Design the left half of a toy robot's body, split down the middle; the gears inside should be visible. Datum: split plane and lower end; (y back, z up), mm.

- Axles, 4.5 then 3: (2.6, 10.7), (2.6, 64.3), (2.6, 78.3)
- Idler pins, 3 then 2.4: (0.1, 24.8), (0.1, 50.2)
- Output shaft, 2.5: (-5, 37.5); its gear starts 8.2 from the split
- Steel pin, 1.5: (2.5, 44), ending 11.6 from the split; gear at 8.3
- Motor, 6 x 14, upright on the split: y 2.5, z 53.8 up
- Board, 13 x 22.3 x 1: y -9 to 13.3, z 6.2; its socket (5.9 x 4.5, y 5.8) and switch knob (1.5 square, y 10.9, 2 travel) face down
- Links and battery box, 3.1 holes 5 from the split: y ±15.4 at z 16 and 69.7; also both ends (y 0, z -0.4 and 100.4)
- Square rods, 3.6 x 3.8: top, and back at z 16, reaching in to y 5.5
- Battery hook, 6 wide, 1.4 thick, with a toe 1.4 down: back, z 31
- Right half: 1.6 holes at y -10 (z 11.5, 50.5, 95) and y 10 (z 21.5, 91.5)
- Other models' pegs, 3: y -11 (z 4, 18, 71, 82), y 11 (z 27, 38, 54, 72, 83) and (-4.5, 84)

Outer gears start 13.2 out. Tooth forces reach 4.4 N. Indoors; 100,000 yearly.

The gears must show and the joints are used often, so I choose clear ABS, which is tougher than polystyrene. The half is an injection-moulded tray, 13 mm deep with 1.4 mm walls and 1 degree of draft. Its flank stays 0.2 mm inside the outer gears.

Sockets are bosses on the flank. Those for the axles are ribbed to the walls, because their load hangs outside. The output shaft runs directly in a 2.6 mm bore. Its boss ends 8.4 mm from the split, so it also spaces the gear, with 0.2 mm of play. The steel pin's boss does the same for its gear, with 0.1 mm.

Cross ribs with round notches cradle the motor, and two lower ribs back a foam pad. Slotted ribs take the board, above two windows. Five posts carry 1.5 mm dowels that locate the right half. Solid 3 mm studs take the links, which hold the halves together. Ten further 3.1 mm holes are for other models.

CAD program (CadQuery, mm):

```python
"""Left body."""

import cadquery as cq
from math import copysign, cos, degrees, radians, sin, tan


def step(point, length, angle):
    return point[0] + length * cos(radians(angle)), point[1] + length * sin(radians(angle))


PEG_D, SMALL_PEG_D = 3.0, 2.4
FIT = 0.1  # clearance of a peg in its seat
PLAY = 0.2  # clearance of a running bore
SEAT_D = PEG_D + FIT
SMALL_SEAT_D = SMALL_PEG_D + FIT
GRIP, GRIP_L, GRIP_W = 0.06, 1.5, 0.7  # the ribs' interference, length and width; a peg goes in and out at about 20 N
LIP_L = 1.2
END_FLOAT = 0.2
LEAD_IN, LAND = 0.3, 2.8  # a hole's chamfer, and the length of it that has no draft
DRAFT, RIB_DRAFT = 1.0, 0.6
RIB = 1.2
BODY_W, BODY_D, BODY_L = 26, 30, 100
WALL, BODY_EDGE_R = 1.4, 0.8
FLANK_X = BODY_W / 2
INNER_X, MID_WALL_Y = FLANK_X - WALL, BODY_D / 2 - WALL + 0.5
SOCKET_OD, SOCKET_DEPTH = 5.3, 5
AXLE_BOSS_D, AXLE_SEAT_L, AXLE_NECK_L = 7, 3.8, 3  # axle sockets and their ribs
BOSS_RIB_T, BOSS_RIB_H = 0.9, 3.2
STUD_X, STUD_L, STUD_SEAT, STUD_SEAT_D = 5, 3.9, 0.4, 4.6
STUD_LOW_Z, STUD_HIGH_Z = 16, 69.7
SPARE_Y = 11  # sockets that only the kit's other builds use
SPARE_SOCKETS = [(-SPARE_Y, z) for z in (4, 18, 71, 82)] + [(SPARE_Y, z) for z in (27, 38, 54, 72, 83)] + [(-4.5, 84)]
POST_Y, POST_D, DOWEL_D, DOWEL_L = 10, 3.4, 1.5, 2.5  # dowels locate the halves and the links hold them together
POSTS = [(-POST_Y, z) for z in (11.5, 50.5, 95)] + [(POST_Y, z) for z in (21.5, 91.5)]
LEAD_GUIDE, LEAD_GUIDES = (1.6, 2.4), [(10.1, 32.5), (10.1, 59)]  # keep the motor's leads off the gears
TENON_W, TENON_T = 3.6, 3.8
FINE_M = 0.4
FIRST_PINION_TEETH, SECOND_TEETH = 12, 38
FINE_PLAY, FINE_CLOSER = 0.1, 0.05
FINE_CENTRES = FINE_M * (FIRST_PINION_TEETH + SECOND_TEETH) / 2 - FINE_CLOSER
SHAFT_D = 2.5
SHAFT_RUN_D = SHAFT_D + FINE_PLAY  # it runs straight in the ABS bosses, at 83 rpm and 0.1 MPa
GEAR_PIN_D = 1.5  # ISO 2338
OUTPUT = (-5, 37.5)
GEAR_PIN_WAY = 41
GEAR_PIN = step(OUTPUT, FINE_CENTRES, GEAR_PIN_WAY)
OUTPUT_GEAR_X = -8.2
SECOND_X = OUTPUT_GEAR_X - 0.1
GEAR_PIN_X = -INNER_X
SHAFT_BOSS_D, PIN_BOSS_D = 4.6, 3.6
MOTOR_D = 6
MOTOR_L = 14
MOTOR_RISE = 9.8
MOTOR_Y, MOTOR_Z = step(GEAR_PIN, MOTOR_RISE, 90)
CRADLE_W, SADDLES, SHAFT_NOTCH_D, LEAD_NOTCH_D = 9.6, (2.5, 7.4), 2.4, 4
PAD, PAD_SQUEEZE = (2, 6, 3.4), 0.5  # foam pad that presses the can into the right half's saddles
PAD_X, PAD_Z = PAD_SQUEEZE - PAD[0] - MOTOR_D / 2, MOTOR_Z + sum(SADDLES) / 2
COARSE_M = 0.75
DRIVE_TEETH, IDLER_TEETH, CRANK_TEETH = 24, 12, 26
COARSE_SPREAD = 0.15
IDLER_CENTRES = COARSE_M * (DRIVE_TEETH + IDLER_TEETH) / 2 + COARSE_SPREAD
CRANK_CENTRES = COARSE_M * (CRANK_TEETH + IDLER_TEETH) / 2 + COARSE_SPREAD
IDLER_WAY, CRANK_WAY = 68, 80
UPPER_IDLER, LOWER_IDLER = (step(OUTPUT, IDLER_CENTRES, way * IDLER_WAY) for way in (1, -1))
CRANK, AXLE = step(UPPER_IDLER, CRANK_CENTRES, CRANK_WAY), step(LOWER_IDLER, CRANK_CENTRES, -CRANK_WAY)
SHOULDER_RISE = 14
SHOULDER = step(CRANK, SHOULDER_RISE, 90)
AXLE_D = 4.5
STEM_START_Y, STEM_POCKET_L, STEM_RIB_W = 5.5, 2, 6.2
HOOK_Z = 31
HOOK_W = 6
HOOK_T = 1.4
HOOK_TOE = 1.4
HOOK_WINDOW = (HOOK_W + PLAY, HOOK_T + HOOK_TOE + 3 * PLAY)
BOARD_W, BOARD_T, BOARD_Z, BOARD_Y = 13, 1, 6.2, (-9, 13.3)
BOARD_PLAY = 0.2
BOARD_FORKS, FORK_T, FORK_H, FORK_BITE = (-5, 9.5), 1.5, 4.4, 1.5
JACK_Y = 5.8
JACK_W = 5.9
JACK_T = 4.5
SWITCH_Y = 10.9
KNOB = 1.5
SWITCH_TRAVEL = 2
WINDOWS = [(JACK_Y, JACK_W + 0.6, JACK_T + 0.6), (SWITCH_Y, KNOB + SWITCH_TRAVEL + 0.9, KNOB + 0.9)]


def turned(points, arc=360):
    """A section in the XZ plane through (radius, z) points, revolved about z."""
    return cq.Workplane("XZ").polyline(points).close().revolve(arc, (0, 0, 0), (0, 1, 0))


def lean(depth, angle=DRAFT):
    return depth * tan(radians(angle))


def facing(x, way, centres):
    """Planes at the (y, z) centres that look along x, one way or the other."""
    return [cq.Plane((x, *centre), normal=(way, 0, 0)) for centre in centres]


def placed(tool, planes):
    """A copy of the tool on each of the planes."""
    return cq.Workplane(obj=cq.Compound.makeCompound([tool.val().moved(plane.location) for plane in planes]))


def tray(depth, wall, corner_r):
    """A drafted block from the split plane to that depth, inset by the wall."""
    sections = [
        cq.Sketch()
        .rect(BODY_D - 2 * (wall + lean(x)), BODY_L - 2 * (wall + lean(x)))
        .vertices()
        .fillet(corner_r)
        .moved(cq.Location(cq.Vector(0, 0, -x)))
        for x in (0, depth)
    ]
    return cq.Workplane("YZ", origin=(0, 0, BODY_L / 2)).placeSketch(*sections).loft(ruled=True)


def bore(d, before=0, land=LAND, after=0):
    """The core pin of a moulded hole: a lead-in, a drafted length, the parallel land that grips or bears, and a drafted exit."""
    r, mouth_r = d / 2, d / 2 + lean(before, RIB_DRAFT)
    section = [(0, 0), (mouth_r + LEAD_IN, 0), (mouth_r, -LEAD_IN), *[(r, -before)] * (before > LEAD_IN), (r, -before - land)]
    section += [(r + lean(after, RIB_DRAFT), -before - land - after)] * (after > 0) + [(0, -before - land - after)]
    return turned(section)


def stepped_hole(*steps):
    """The core pin of a moulded hole: a lead-in, then one (diameter, length) after another. Long steps are drafted about their size."""
    section, z = [(0, 0), (steps[0][0] / 2 + LEAD_IN / 2, 0)], 0
    for d, length in steps:
        taper = lean(length / 2, RIB_DRAFT) if length > PEG_D else 0
        section += [(d / 2 + taper, z or -LEAD_IN / 2), (d / 2 - taper, z - length)]
        z -= length
    return turned([*section, (0, z)])


def grip_ribs(d, depth, grip=GRIP):
    """Three ribs along a round hole, from depth below its mouth, that grip a peg of that diameter."""
    arc = degrees(2 * GRIP_W / d)
    r, ramp = (d - grip) / 2, 0.5
    rib = turned([(r, -depth), (r, -depth - GRIP_L), (r + 0.2, -depth - GRIP_L - ramp), (r + 0.2, ramp - depth)], arc)
    ribs = [rib.rotate((0, 0, 0), (0, 0, 1), 90 - arc / 2 + turn).val() for turn in (0, 120, 240)]
    return cq.Workplane(obj=cq.Compound.makeCompound(ribs))


def stud_planes(x):
    """The six pairs of studs: front and back, low and high, and both ends."""
    front_and_back = [cq.Plane((x, way * BODY_D / 2, z), (1, 0, 0), (0, way, 0)) for way in (-1, 1) for z in (STUD_LOW_Z, STUD_HIGH_Z)]
    return front_and_back + [cq.Plane((x, 0, 0), (1, 0, 0), (0, 0, -1)), cq.Plane((x, 0, BODY_L), (1, 0, 0), (0, 0, 1))]


def stud_pad(height):
    """From a stud at the origin to the split plane: the pad under its sloping top."""
    drop = lean(STUD_X, RIB_DRAFT)
    return (
        cq.Workplane("YZ")
        .center(0, STUD_SEAT - height / 2)
        .rect(STUD_SEAT_D, height)
        .workplane(offset=STUD_X)
        .center(0, -drop)
        .rect(STUD_SEAT_D + 2 * drop, height)
        .loft(ruled=True)
    )


def plain_peg(length, d=PEG_D):
    return cq.Workplane("XY").circle(d / 2).extrude(length).faces(">Z").edges().chamfer(LEAD_IN)


floor = cq.Workplane("YZ", origin=(-INNER_X, 0, 0))
axle_sockets, idler_sockets = (AXLE, CRANK, SHOULDER), (LOWER_IDLER, UPPER_IDLER)
shaft_boss_x = OUTPUT_GEAR_X - END_FLOAT
pin_boss_x = SECOND_X - 0.1

# drafted tray
half = tray(FLANK_X, 0, BODY_EDGE_R).faces("<X").edges().fillet(BODY_EDGE_R - 0.2)
half = half.cut(tray(INNER_X, WALL, 0.5))

# axle sockets, ribbed to the walls and along the flank
for d, height in ((AXLE_BOSS_D, SOCKET_DEPTH - WALL), (SOCKET_OD, AXLE_SEAT_L + AXLE_NECK_L - WALL)):
    half = half.union(floor.pushPoints(axle_sockets).circle(d / 2 + lean(height, RIB_DRAFT)).extrude(height, taper=RIB_DRAFT))
half = half.union(
    floor.pushPoints([(0, z) for _, z in axle_sockets]).rect(2 * MID_WALL_Y, BOSS_RIB_T).extrude(BOSS_RIB_H, taper=RIB_DRAFT)
)
for low, high in ((WALL / 2, LOWER_IDLER[1]), (CRANK[1], BODY_L - WALL / 2)):
    half = half.union(floor.center(AXLE[0], (low + high) / 2).rect(BOSS_RIB_T, high - low).extrude(BOSS_RIB_H, taper=RIB_DRAFT))

# other sockets; those beside a wall run into it
half = half.union(floor.pushPoints(idler_sockets).circle(SOCKET_OD / 2).extrude(SOCKET_DEPTH - WALL, taper=RIB_DRAFT))
for y, z in SPARE_SOCKETS:
    if abs(y) == SPARE_Y:
        r, wall_y = copysign(SOCKET_OD / 2, y), copysign(MID_WALL_Y, y)
        socket = (
            floor.moveTo(wall_y, z + r)
            .lineTo(y, z + r)
            .threePointArc((y - r, z), (y, z - r))
            .lineTo(wall_y, z - r)
            .close()
        )
    else:
        socket = floor.center(y, z).circle(SOCKET_OD / 2)
    half = half.union(socket.extrude(SOCKET_DEPTH - WALL, taper=RIB_DRAFT))

# bearings of the output shaft and seats of the gear pin, which also space the gears
for centre, d, x in ((OUTPUT, SHAFT_BOSS_D, shaft_boss_x), (GEAR_PIN, PIN_BOSS_D, pin_boss_x)):
    half = half.union(floor.center(*centre).circle(d / 2 + lean(INNER_X + x, RIB_DRAFT)).extrude(INNER_X + x, taper=RIB_DRAFT))

# dowel posts, each tied to its wall by a rib
half = half.union(floor.pushPoints(POSTS).circle(POST_D / 2 + lean(INNER_X, RIB_DRAFT)).extrude(INNER_X, taper=RIB_DRAFT))
half = half.union(
    floor.pushPoints([(copysign((POST_Y + MID_WALL_Y) / 2, y), z) for y, z in POSTS])
    .rect(MID_WALL_Y - POST_Y, RIB + lean(INNER_X))
    .extrude(INNER_X, taper=RIB_DRAFT)
)

# guides for the motor's leads
half = half.union(floor.pushPoints(LEAD_GUIDES).rect(*LEAD_GUIDE).extrude(INNER_X, taper=RIB_DRAFT))

# motor cradle: front stop, two saddles and tail stop, and two ribs under the pad
half = half.union(
    floor.pushPoints([(MOTOR_Y + way * (PAD[1] - 2) / 2, PAD_Z) for way in (-1, 1)])
    .rect(RIB, SADDLES[1] - SADDLES[0])
    .extrude(INNER_X + PAD_X, taper=RIB_DRAFT)
)
cradle = [(-RIB / 2 - 0.1, SHAFT_NOTCH_D), *((z, MOTOR_D + PLAY) for z in SADDLES), (MOTOR_L + RIB / 2 + 0.1, LEAD_NOTCH_D)]
half = half.union(
    floor.pushPoints([(MOTOR_Y, MOTOR_Z + z) for z, _ in cradle])
    .rect(CRADLE_W, RIB + lean(INNER_X))
    .extrude(INNER_X, taper=RIB_DRAFT)
)
for z, d in cradle:
    half = half.cut(cq.Workplane("XY", origin=(0, MOTOR_Y, MOTOR_Z + z)).circle(d / 2).extrude(RIB, both=True))

# forks and end stop for the board
forks = [(y, BOARD_Z + BOARD_T / 2) for y in BOARD_FORKS]
end_stop = (BOARD_Y[0] - FORK_T / 2 - BOARD_PLAY / 2, BOARD_Z + FORK_H / 2 - 0.3)
half = half.union(
    floor.pushPoints([*forks, end_stop]).rect(FORK_T, FORK_H).extrude(INNER_X - BOARD_W / 2 + FORK_BITE, taper=RIB_DRAFT)
)
for y, z in forks:
    half = half.cut(cq.Workplane("XY", origin=(0, y, z)).box(BOARD_W + 1.5 * BOARD_PLAY, 2, BOARD_T + BOARD_PLAY))

# windows for the socket and the switch's knob
for y, width, height in WINDOWS:
    half = half.cut(cq.Workplane("XY", origin=(0, y, 0)).box(width, height, 4 * WALL))

# studs, which the links tie to those of the other half; a pad runs from each to the split, drafted for the core
stud = (
    cq.Workplane("XY")
    .circle(STUD_SEAT_D / 2 - 0.1)
    .extrude(STUD_SEAT, both=True)
    .union(stud_pad(2 * STUD_SEAT))
    .union(plain_peg(STUD_L).translate((0, 0, STUD_SEAT)))
)
half = half.union(placed(stud, stud_planes(-STUD_X)))

# square windows for the neck post and the stem, a pocket for the stem's end, and the window for the battery box's hook
half = half.cut(cq.Workplane("XY", origin=(0, 0, BODY_L)).box(TENON_W + FIT, TENON_T + FIT, 2 * WALL + 0.2))
half = half.cut(cq.Workplane("XY", origin=(0, BODY_D / 2, STUD_LOW_Z)).box(TENON_W + FIT, 2 * WALL + 0.2, TENON_T + FIT))
half = half.union(
    floor.center(STEM_START_Y + (STEM_POCKET_L - RIB) / 2, STUD_LOW_Z)
    .rect(STEM_POCKET_L + RIB + 2 * lean(INNER_X, RIB_DRAFT), STEM_RIB_W + 2 * lean(INNER_X, RIB_DRAFT))
    .extrude(INNER_X, taper=RIB_DRAFT)
)
half = half.cut(
    cq.Workplane("XY", origin=(0, STEM_START_Y, STUD_LOW_Z))
    .box(TENON_W + FIT, STEM_POCKET_L + 1, TENON_T + FIT, centered=(True, False, True))
)
half = half.cut(
    cq.Workplane("XY", origin=(0, BODY_D / 2, HOOK_Z - PLAY))
    .box(HOOK_WINDOW[0], 2 * WALL + 0.4, HOOK_WINDOW[1], centered=(True, True, False))
)

# holes in the flank
axle_mouths = facing(-FLANK_X, -1, axle_sockets)
half = half.cut(placed(stepped_hole((AXLE_D + FIT, AXLE_SEAT_L), (SEAT_D, AXLE_NECK_L)), axle_mouths))
half = half.union(placed(grip_ribs(AXLE_D, 0.7), axle_mouths))
idler_hole = stepped_hole((SEAT_D, SOCKET_DEPTH - LIP_L), (SMALL_SEAT_D, LIP_L + 0.1))
half = half.cut(placed(idler_hole, facing(-FLANK_X, -1, idler_sockets)))
half = half.cut(placed(bore(SEAT_D, after=SOCKET_DEPTH - LAND + 0.1), facing(-FLANK_X, -1, SPARE_SOCKETS)))
half = half.cut(placed(bore(SHAFT_RUN_D, after=FLANK_X + shaft_boss_x - LAND + 0.1), facing(-FLANK_X, -1, [OUTPUT])))
half = half.cut(placed(bore(GEAR_PIN_D + 0.05, pin_boss_x - GEAR_PIN_X - LAND), facing(pin_boss_x, 1, [GEAR_PIN])))
half = half.union(placed(plain_peg(DOWEL_L, DOWEL_D), facing(0, 1, POSTS)))

result = half
```
